This pin carries the middle one of three spur gears in the side of a robot's hand. It stands in a reamed 12 mm hole, 14 mm deep, in an aluminium casting whose face is the datum. A bearing of 12 × 32 × 10 mm must sit from 4 to 14 mm above that face, because a 3 mm retaining plate lies under the gear. The bearing's inner ring has to be held endways, and only the inner ring may be touched. The two neighbouring gears push the same way and load the pin with 1.7 kN at peak, reversing. It lives in grease. Quantity: 400 a year.

The load acts at the bearing's middle, 9 mm above the casting, so the pin bends with 1,700 × 9 = 15 N m at its root. On 12 mm that is 90 MPa, reversing, which 42CrMo4 takes comfortably.

A collar 17 mm across and 4 mm high sets the bearing's level. It keeps the gear 1 mm above the retaining plate and touches only the inner ring. Below it, 13 mm of shank at 12.04 mm is pressed into the hole, so no nut is needed behind the wall. Above it, a journal 9.7 ± 0.1 mm long is ground for a light press in the bearing. An M5 thread in the end takes a screw and washer that hold the ring down. The journal is shorter than the ring's nominal 10 mm because a ring may be 0.12 mm narrower: at 10 mm the washer would land on the pin's end, and only the light press would hold the ring. At its longest, 9.8 mm, the journal still ends 0.08 mm below the face of the narrowest ring. All diameters are turned and the two seats ground.

The part in build123d (millimetres):

```python
"""Idler pin, built along Z with its threaded end up. The casting's face, the datum, lies at Z = 85."""

import cmath
import math
from collections import namedtuple
from build123d import *

LEAD_IN = 0.5
SEAL_LEAD, TURNED_LEAD = 2.5, 20  # length and angle of a lead-in that an O-ring or a lip passes, ISO 3601-2
MILLED_LEAD = 30  # the angle of the steepest chamfer cutter
GRIP = 0.04  # goes on a pressed shaft
FINE_FIT = 0.007  # goes on a bearing's seat, on shafts up to 12
PITCH = {3: 0.5, 4: 0.7, 5: 0.8, 6: 1, 8: 1.25, 10: 1.5, 12: 1.75, 16: 2, 20: 2.5, 24: 3}
POCKET_FLOOR = 85
SIDE_FACE = (89, 103)
X, Y, Z = Vector(1, 0, 0), Vector(0, 1, 0), Vector(0, 0, 1)
ACROSS = {"X": (Y, Z, X), "Y": (X, Z, Y), "Z": (X, Y, Z)}
CENTRE, CUT = (0, 0), Mode.SUBTRACT
Seat = namedtuple("Seat", "name way at d top floor core fit lead", defaults=(0, False, False))  # a milled round face or bore; lead: a seal goes in
BackFace = namedtuple("BackFace", "name way d core level far")  # the far side of a flange, milled from its rim
Flat = namedtuple("Flat", "name way outline top floor walled", defaults=(False,))  # a milled face or pocket
Holes = namedtuple("Holes", "name way spots d top depth kind jig pitch frame", defaults=("drill", False, 0, Location()))  # drill, tap, ream or flat; pitch, if fine; frame, if slanted
Turned = namedtuple("Turned", "outside inside leads", defaults=((), ()))  # steps of (diameter, from, to); (diameter, level) of edges that a seal passes


def point(way, level, at=CENTRE):
    u, v, w = ACROSS[way[-1]]
    return u * at[0] + v * at[1] + w * level


def toward(way):
    return point(way, -1 if way[0] == "-" else 1)


def facing(way, level=0, at=CENTRE):
    return Plane(point(way, level, at), x_dir=ACROSS[way[-1]][0], z_dir=toward(way))


def on(frame, way, level=0, at=CENTRE, turn=0):
    """The place of a piece whose Z points that way."""
    return frame * facing(way, level, at).location * Rot(0, 0, turn)


def polar(radius, angle, at=CENTRE):
    return at[0] + radius * math.cos(math.radians(angle)), at[1] + radius * math.sin(math.radians(angle))


def corners(*points):
    """An outline through corners (u, v, radius). Outlines are lists of wheels (u, v, r) that a belt runs round, r < 0 where it is hollow."""
    spots = [complex(*p[:2]) for p in points]
    if sum((a.conjugate() * b).imag for a, b in zip(spots, spots[1:] + spots[:1])) < 0:
        return corners(*points[::-1])
    wheels = []
    for k, corner in enumerate(spots):
        into, out = corner - spots[k - 1], spots[(k + 1) % len(spots)] - corner
        into, out = into / abs(into), out / abs(out)
        radius = math.copysign(points[k][2] if len(points[k]) > 2 else 0, (out / into).imag)
        centre = corner + 1j * radius * (into + out) / (1 + (out / into).real)
        wheels.append((centre.real, centre.imag, radius))
    return wheels


def belt(outline):
    """Where the belt runs onto each wheel, its middle there, and where it runs off."""
    normals = []
    for a, b in zip(outline, outline[1:] + outline[:1]):
        span = complex(b[0] - a[0], b[1] - a[1])
        normals.append(cmath.phase(span) - math.acos((a[2] - b[2]) / abs(span)))
    for k, (u, v, r) in enumerate(outline):
        sweep = math.copysign((math.copysign(1, r) * (normals[k] - normals[k - 1])) % math.tau, r)
        yield [polar(r, math.degrees(normals[k - 1] + sweep * share), (u, v)) for share in (0, 0.5, 1)]


def sketch(outline, plane=Plane.XY):
    with BuildSketch(plane) as drawn:
        if len(outline) == 1:
            with Locations(outline[0][:2]):
                Circle(outline[0][2])
        else:
            arcs = list(belt(outline))
            with BuildLine():
                for k, arc in enumerate(arcs):
                    Line(arcs[k - 1][2], arc[0])
                    if outline[k][2]:
                        ThreePointArc(*arc)
            make_face()
    return drawn.sketch


def pad(axis, outline, start, end, draft=0, edge=0, mode=Mode.ADD):
    """Extrudes an outline from one level to another, with draft, and rounds its far edge."""
    plane = facing(("+" if end > start else "-") + axis, start)
    if plane.y_dir.dot(ACROSS[axis][1]) < 0:
        outline = [(u, -v, r) for u, v, r in outline[::-1]]
    with BuildPart() as boss:
        extrude(sketch(outline), abs(end - start), dir=Z, taper=draft)
        if edge:
            fillet(boss.faces().sort_by(Axis.Z)[-1].edges(), edge)
    return add(plane.location * boss.part, mode=mode)


def spin(axis, profile, at=CENTRE, mode=Mode.ADD):
    """Revolves corners (radius, level, fillet) about an axis through (u, v)."""
    u, _, w = ACROSS[axis]
    origin = point(axis, 0, at)
    return revolve(sketch(corners(*profile), Plane(origin, x_dir=u, z_dir=u.cross(w))), Axis(origin, w), mode=mode)


def contour(steps, side, leads=()):
    """The points (radius, level) of turned steps with their lead-ins; side is 1 outside and -1 in a bore."""
    points = []
    for k, (d, start, end) in enumerate(steps):
        for level, other, inward in ((start, k - 1, 1), (end, k + 1, -1)):
            rise = side * (d - steps[other][0]) / 2 if 0 <= other < len(steps) else LEAD_IN
            edge = run = min(rise, LEAD_IN)
            if (round(d), level) in leads:
                edge, run = SEAL_LEAD * math.tan(math.radians(TURNED_LEAD)), SEAL_LEAD
            points += [(d / 2 - side * edge, level), (d / 2, level + inward * run)][::inward] if edge > 0.2 else [(d / 2, level)]
    return [p for k, p in enumerate(points) if math.dist(p, points[k - 1]) > 1e-6]


def turn(shape, mode=Mode.ADD):
    start, end = shape.outside[0][1], shape.outside[-1][2]
    bore = contour(shape.inside, -1, shape.leads) or [(0, start), (0, end)]
    if bore[-1][1] < end:
        bore[-2:] = [(shape.inside[-1][0] / 2, bore[-1][1]), (0, bore[-1][1]), (0, end)]
    spin("Z", contour(shape.outside, 1, shape.leads) + bore[::-1], mode=mode)


def drilling(holes):
    """Diameter, full depth and point length of the drill for these holes."""
    d, depth = holes.d, holes.depth
    if holes.kind == "tap":
        pitch = holes.pitch or PITCH[d]
        d, depth = round(d - pitch, 1), depth + 2.5 * pitch
    if holes.kind == "ream":
        d, depth = round(d - 0.3, 1), depth + (0.1 if holes.jig else 1.5)
    return d, depth, 0 if holes.kind == "flat" or d > 25 and not holes.jig else d / 2 / math.tan(math.radians(59 if holes.jig else 70))


def cutters(cut):
    """What one cut takes away."""
    with BuildPart() as chips:
        if isinstance(cut, Flat):
            pad(cut.way[1], cut.outline, cut.floor, cut.top)
        elif isinstance(cut, BackFace):
            spin(cut.way[1], [(cut.core / 2, cut.level), (cut.d / 2, cut.level), (cut.d / 2, cut.far), (cut.core / 2, cut.far)])
        elif isinstance(cut, Seat):
            edge, run = (SEAL_LEAD * math.tan(math.radians(MILLED_LEAD)), SEAL_LEAD) if cut.lead else (LEAD_IN, LEAD_IN)
            r, inward = cut.d / 2, math.copysign(run, cut.floor - cut.top)
            mouth = [(r, cut.top + inward), (r + edge, cut.top)] if cut.fit else [(r, cut.top)]
            spin(cut.way[1], [(0, cut.floor), (r, cut.floor), *mouth, (0, cut.top)], cut.at)
        else:
            d, depth, tip = drilling(cut)
            wide = [(cut.d / 2, 0), (cut.d / 2, -cut.depth)] + [(d / 2, -cut.depth), (d / 2, -depth)] * (d != cut.d)
            spin("Z", [(0, 0), *wide, (0, -depth - tip)])
    return [on(cut.frame, cut.way, cut.top, at) * chips.part for at in cut.spots] if isinstance(cut, Holes) else [chips.part]


def machine(*cuts):
    """Cuts faces and bores into the part in hand, then the hole patterns."""
    for kinds in ((Flat, Seat, BackFace), Holes):
        chips = [chip for cut in cuts if isinstance(cut, kinds) for chip in cutters(cut)]
        if chips:
            add(chips, mode=CUT)


IDLER_TAP = Holes("washer screw", "+Z", [CENTRE], 5, SIDE_FACE[0] + 9.7, 11, "tap", True)  # the pin ends below the bearing's face, so the washer bears on the ring
IDLER_PIN = Turned([(12 + GRIP, POCKET_FLOOR - 13, POCKET_FLOOR), (17, POCKET_FLOOR, SIDE_FACE[0]), (12 + FINE_FIT, SIDE_FACE[0], IDLER_TAP.top)])

with BuildPart() as part:
    turn(IDLER_PIN)
    machine(IDLER_TAP)

result = part.part
```
